Debris collects in a long basket inside a pool robot. Its cover keeps the dirt in and is what the owner grasps to lift the basket out. X, Y, Z in mm, Z up.
- Basket rim: top at z = 168, 2.5 thick, outer edge x = 44.4 to 109.8 and y = ±140.3. Inside the walls it opens 57 x 272.
- The basket's long walls bow outward under pressure. Inner ribs have heads in the top 3 mm, starting 4.85 inside each wall's outer face, that can hook on to the cover.
- The robot's shut lid has a flat underside at z = 219 for |y| ≤ 43, and can hold the basket down.
- Pressure from inside, filter clogged: 6 kPa.
- Lifting load: 20 N. Opened by hand, without tools, many times a season.
- 40,000 a year; chlorinated water.

Pressure lifts the cover with 0.006 x 57 x 272 = 93 N, too much for snap hooks. A fin along the middle therefore rises to z = 218.9, and the shut lid holds it down. The same fin, nearly 49 mm high, is the handle. Four cross ribs carry the load from the 2 mm plate into it.

A lip 3 mm high drops between the basket's walls and the heads of their ribs. When the walls bow outward the heads pull on the lip, and the cover ties both walls together.

For lifting, a snap hook at each end reaches 0.8 mm under the rim and carries 10 N. Each hangs from a raised loop, which gives it length to bend.

Polypropylene stands repeated bending. The cover is injection moulded without slides: windows above the barbs let the cavity form their tops.

The part in FreeCAD (millimetres):

```python
"""Filter cover."""

import FreeCAD as App
import Part
from FreeCAD import Vector

WALL = 3
TUB_WALL = 3
FLOOR_Z = 34
CATCH_Z = 222
CATCH_Y = 40
BASKET_WALL, BASKET_Y, BASKET_X, BASKET_TOP_X, BASKET_TOP_Z = 2.4, 137, (47.5, 86), (46.2, 108), 168
GASKET_THICK = 4
GASKET_SQUEEZE = 1
BASKET_Z = FLOOR_Z + TUB_WALL + GASKET_THICK - GASKET_SQUEEZE
FIN_Z = CATCH_Z - WALL - 0.1  # the shut lid bears on it
COVER_LIP = (2.2, 3)
COVER_PLAY = 0.25
Z = Vector(0, 0, 1)


def outline(at, size, r, z):
    """A rectangle around a point at height z, with corners of radius r."""
    x, y = size[0] / 2 - r, size[1] / 2 - r
    corners = [Vector(at[0] + a * x, at[1] + b * y, z) for a, b in ((1, 1), (-1, 1), (-1, -1), (1, -1))]
    if not r:
        return Part.makePolygon(corners + corners[:1])
    arcs = [Part.makeCircle(r, corner, Z, 90 * i, 90 * i + 90) for i, corner in enumerate(corners)]
    edges = []
    for arc, following in zip(arcs, arcs[1:] + arcs[:1]):
        start = arc.valueAt(arc.LastParameter)
        end = following.valueAt(following.FirstParameter)
        edges += [arc, Part.makeLine(start, end)]
    return Part.Wire(edges)


def pad(at, size, r, z0, z1, spread=0):
    """A block with round corners and the given size at z0; each side moves out by spread for each mm toward z1."""
    wire = outline(at, size, r, z0)
    if not spread:
        return Part.Face(wire).extrude(Z * (z1 - z0))
    more = spread * abs(z1 - z0)
    end = outline(at, (size[0] + 2 * more, size[1] + 2 * more), r + more if r else 0, z1)
    return Part.makeLoft([wire, end], True, True)


def prism(points, along):
    """A polygon, drawn out along a vector."""
    return Part.Face(Part.makePolygon(points + points[:1])).extrude(along)


def both(points):
    """A half outline that starts on the centre line, with its mirror image before it."""
    return [(-a, b) for a, b in points[:0:-1]] + list(points)


BASKET_LEAN = 0.012
RIM_Y = BASKET_Y + BASKET_LEAN * (BASKET_TOP_Z - BASKET_Z) + 1.8


def basket_x(z, face):
    """The outside of a basket's inner (0) or outer (1) wall."""
    return BASKET_X[face] + (BASKET_TOP_X[face] - BASKET_X[face]) * (z - BASKET_Z) / (BASKET_TOP_Z - BASKET_Z)


def basket_body(inset, z0, z1):
    wires = []
    for z in (z0, z1):
        x0, x1 = basket_x(z, 0) + inset, basket_x(z, 1) - inset
        size = (x1 - x0, 2 * (BASKET_Y + BASKET_LEAN * (z - BASKET_Z) - inset))
        wires.append(outline(((x0 + x1) / 2, 0), size, 6 - inset, z))
    return Part.makeLoft(wires, True, True)


def basket_rim(out, z0, z1, spread=0):
    x0, x1 = BASKET_TOP_X
    size = (x1 - x0 + 2 * out, 2 * (BASKET_Y + BASKET_LEAN * (BASKET_TOP_Z - BASKET_Z) + out))
    return pad(((x0 + x1) / 2, 0), size, 6 + out, z0, z1, spread)


def barb_window(s):
    """The window through which the mould forms the top of a cover's barb."""
    middle = sum(BASKET_TOP_X) / 2
    return pad((middle, s * (RIM_Y - 0.9)), (8, 2.6), 0, BASKET_TOP_Z - 2.6, BASKET_TOP_Z + 30, 0.01)


def hook_width():
    """The width of the cover's hooks, with its draft."""
    return pad((sum(BASKET_TOP_X) / 2, 0), (16, 400), 0, BASKET_TOP_Z - 6, BASKET_TOP_Z + 14, -0.012)


def make_basket_cover():
    top, edge, lip = BASKET_TOP_Z + 2, RIM_Y, BASKET_TOP_Z - COVER_LIP[1]
    middle = sum(BASKET_TOP_X) / 2
    cover = basket_rim(1.8, BASKET_TOP_Z, top)
    lead = basket_rim(-BASKET_WALL - COVER_PLAY, BASKET_TOP_Z - 0.8, lip, -0.6)  # the lip's chamfer
    lead = lead.fuse(basket_rim(0, BASKET_TOP_Z - 0.8, top))
    cover = cover.fuse(basket_body(BASKET_WALL + COVER_PLAY, lip, top - 1).common(lead))
    cover = cover.cut(basket_rim(-BASKET_WALL - COVER_LIP[0], lip, BASKET_TOP_Z)).removeSplitter()

    # The filter is lifted by this fin and held down by it; four cross ribs keep the cover flat under the pressure from inside
    fin = both([(0, FIN_Z), (CATCH_Y, FIN_Z), (edge - 14, top + 8), (edge - 14, top - 1)])
    fin = prism([Vector(middle - 2, y, z) for y, z in fin], Vector(4, 0, 0))
    ribs = [fin.common(pad((middle, 0), (3, 2 * edge), 0, top - 1, FIN_Z, -0.01))]
    for y, z in ((CATCH_Y - 5, FIN_Z - 8), (95, top + 14)):
        cross = both([(0, z), (3, z), (28, top + 2), (28.2, top - 1)])
        for s in (1, -1):
            rib = prism([Vector(middle + x, s * y - 2, high) for x, high in cross], Vector(0, 4, 0))
            ribs.append(rib.common(pad((middle, s * y), (70, 2.4), 0, top - 1, z, -0.01)))
    cover = cover.fuse(ribs).removeSplitter()

    # A snap hook at each end, hung from a raised loop so that it can bend
    under = BASKET_TOP_Z - 2.6
    loop = [(edge + 0.15, top + 8), (edge + 0.35, under - 3), (edge + 2.2, under - 3), (edge + 2, top + 10), (edge - 4.4, top + 10),
            (edge - 4.7, top - 1), (edge - 3, top - 1), (edge - 2.8, top + 8)]
    barb = [(edge + 1, under), (edge - 0.8, under), (edge - 0.8, under - 0.6), (edge + 0.4, under - 3), (edge + 1, under - 3)]
    for s in (1, -1):
        y0 = min(s * (edge - 3), s * (edge + 1))
        cover = cover.cut(Part.makeBox(19, 4, 4, Vector(middle - 9.5, y0, BASKET_TOP_Z - 1)))
        hook = []
        for shape, half in ((loop, 9), (barb, 4)):
            solid = prism([Vector(middle - half, s * y, z) for y, z in shape], Vector(2 * half, 0, 0))
            hook.append(solid.common(hook_width()))
        cover = cover.fuse(hook).removeSplitter()
        cover = cover.cut(barb_window(s))
    return cover.removeSplitter()


result = make_basket_cover()
Part.show(result)
```
